A drone's arm folds at a split, and this hand-worked part locks it for flight by drawing the two faces together against 50 N m of bending. Taking the split as zero, the inner fitting has an M40 x 1.5 outside thread from −20 to −12.5 mm, an O-ring of 2 mm cord in a groove 37 mm across from −23 to −20, and a 38 mm collar from the thread to the split; the outer fitting has a 38 mm collar from 0 to 10 mm, cut away for the inner fitting's ears on both sides of a 10 mm wide hinge tongue, then a plain 34 mm barrel up to a clamping lug at 57 mm. Its collar and barrel are two pieces, bonded together once this part is on the barrel. Unlocked, the part must stay on the barrel and clear the inner fitting's ears, which reach to +5 mm, and we need 360 a year that work with cold, wet hands.

A ring that hooks behind the outer collar and screws onto the inner fitting pulls on about 220° of the collar and, opposite, on the hinge tongue, so it resists bending in any direction.

- **Hook:** the bore narrows from 38.1 to 34.2 mm at +10 mm, and this shoulder bears on the collar's back. The same lip guides the sleeve along the 34 mm barrel.
- **Strength:** beside the shoulder the ring is 42.2 mm outside and 38.1 inside. If it took all 50 N m, that would be 50,000 / 2,480 = 20 MPa, easy for 6061.
- **Travel:** the front ends at +15 mm, so it slides 42 mm to the lug and its back edge then stands at +18, clear of the ears. The thread lets go after five turns.
- **Brake:** a 40.2 mm skirt behind the thread squeezes the O-ring's cord from 2 to 1.6 mm.
- **Grip:** 14 flutes are milled into the 47 mm outside, 1.5 mm deep.

It is turned from bar, and black anodised against wear from sliding.

The model, in CadQuery:

```python
"""Lock sleeve."""

import cadquery as cq

LEAD_IN = 0.5
FITTING_D = 34
COLLAR_D, COLLAR_L = 38, 10
THREAD_D = 40
THREAD_Z = (-20, -12.5)
SLEEVE_Z, SLEEVE_D, SLEEVE_FLUTES = (-24, 15), 47, 14
FLUTE_R, FLUTE_AT = 4, 26
SLEEVE_OUTSIDE = [(21.5, SLEEVE_Z[0]), (SLEEVE_D / 2, -18), (SLEEVE_D / 2, -8), (22, -8), (22, -6), (23, -6), (23, 4), (19.5, SLEEVE_Z[1])]
SLEEVE_THREAD_END, SLEEVE_RELIEF_END, SLEEVE_RELIEF_D = -11, -8, 40.2  # the skirt that squeezes the O-ring has the relief's diameter
SLEEVE_LIP, SLEEVE_LAND = FITTING_D + 0.2, COLLAR_D + 0.1

lip, land, relief, mouth = SLEEVE_LIP / 2, SLEEVE_LAND / 2, SLEEVE_RELIEF_D / 2, SLEEVE_Z[0]
inside = [(lip, SLEEVE_Z[1]), (lip, COLLAR_L), (land, COLLAR_L), (land, SLEEVE_RELIEF_END), (relief, SLEEVE_RELIEF_END), (relief, SLEEVE_THREAD_END), (THREAD_D / 2, SLEEVE_THREAD_END),
          (THREAD_D / 2, THREAD_Z[0]), (relief, THREAD_Z[0]), (relief, mouth + 2 * LEAD_IN), (relief + LEAD_IN, mouth)]

flutes = (
    cq.Workplane("XY", origin=(0, 0, mouth))
    .polarArray(FLUTE_AT, 0, 360, SLEEVE_FLUTES)
    .circle(FLUTE_R)
    .extrude(SLEEVE_Z[1] - mouth)
)
sleeve = (
    cq.Workplane("XZ")
    .polyline(SLEEVE_OUTSIDE + inside)
    .close()
    .revolve(360, (0, 0, 0), (0, 1, 0))
    .cut(flutes)
)

result = sleeve
```
